- Base of a table nutcracker. It carries the ironwork, stands on the table and is seen from all sides.
- Datum: the plinth's centre in plan, x towards the front.
- The ironwork has a flat foot, 132 x 30 mm, centred on top. Two 3 x 16 countersunk wood screws hold it, at (-55, -10.5) and (44, 10.5), and 11.8 mm of each enters the plinth.
- A hand presses straight down with up to 320 N on a handle that reaches back to x = -85. The nutcracker must not tip.
- It packs in a box 210 x 65 x 155 mm high inside; the ironwork takes about 120 mm of that height.
- Mass: 150 g at most.
- Used indoors and wiped with a damp cloth.
- 10,000 a year.

Tipping sets the length. At 190 mm the end lies 95 mm from the centre, 10 mm beyond the furthest push. The width is 57 mm.

The mass limit settles the material. The shape holds about 155 cm³, which is 110 g in oak and over 1 kg in iron. The grain runs lengthwise.

The plinth is 17 mm thick. The pilots are 12.5 mm deep, a little past the screw tips, and leave 4.5 mm of wood below. Their 2.1 mm diameter is 0.7 of the screw's, so the thread bites with less risk of splitting the oak.

The raised top field, 174 x 41 mm, shows a border all round the foot. Below it a cove of 8 mm radius runs round all four sides and leaves a lower lip 2.6 mm thick. A router cuts everything from above in one set-up. The cove curls in under the upper lip, so a ball, a disc and a dovetail cutter shape it in turn, and it is sanded fair before painting.

The part in OpenSCAD (millimetres):

```openscad
// Plinth.

$fn = 96;
eps = 0.01;

PLINTH_L = 190;
PLINTH_W = 57;
PLINTH_H = 17;
STEP_IN = 8;
STEP_H = 1.5;
LIP_IN = 4;
COVE_R = 8;
COVE_IN = 5;
COVE_Z = 10;
PLINTH_CORNER = 1.5;
PLINTH_EDGE = 1;
TIERS = [[0, COVE_Z], [LIP_IN, PLINTH_H - STEP_H], [STEP_IN, PLINTH_H]];  // [inset, top] of base, lip and field
PILOT_D = 2.1;
PILOT_DEPTH = 12.5;
REAR_SCREW_X = -55;
SCREW_Y = 10.5;
FRONT_SCREW_X = 44;  // on the +y side, where the tools clear the ironwork above
SCREWS = [[REAR_SCREW_X, -SCREW_Y], [FRONT_SCREW_X, SCREW_Y]];

// Round post with its top edge rounded by edge
module corner_post(top, edge) {
    rotate_extrude()
        intersection() {
            square([PLINTH_CORNER, top]);
            offset(r = edge) offset(delta = -edge)
                translate([-PLINTH_CORNER, -PLINTH_CORNER])
                    square([2 * PLINTH_CORNER, top + PLINTH_CORNER]);
        }
}

module tier(inset, top, edge = 0) {
    x = PLINTH_L / 2 - inset - PLINTH_CORNER;
    y = PLINTH_W / 2 - inset - PLINTH_CORNER;
    hull()
        for (sx = [-1, 1], sy = [-1, 1])
            translate([sx * x, sy * y, 0])
                corner_post(top, edge);
}

// Pair of coves along x, on the two sides of a given width
module coves(width) {
    for (side = [-1, 1])
        translate([0, side * (width / 2 + COVE_R - COVE_IN), COVE_Z])
            rotate([0, 90, 0])
                cylinder(r = COVE_R, h = 2 * PLINTH_L, center = true);
}

difference() {
    union() {
        tier(TIERS[0][0], TIERS[0][1]);
        for (i = [1 : len(TIERS) - 1])
            tier(TIERS[i][0], TIERS[i][1], PLINTH_EDGE);
    }

    coves(PLINTH_W);
    rotate([0, 0, 90]) coves(PLINTH_L);

    for (p = SCREWS)
        translate([p[0], p[1], PLINTH_H - PILOT_DEPTH])
            cylinder(d = PILOT_D, h = PILOT_DEPTH + eps);
}
```
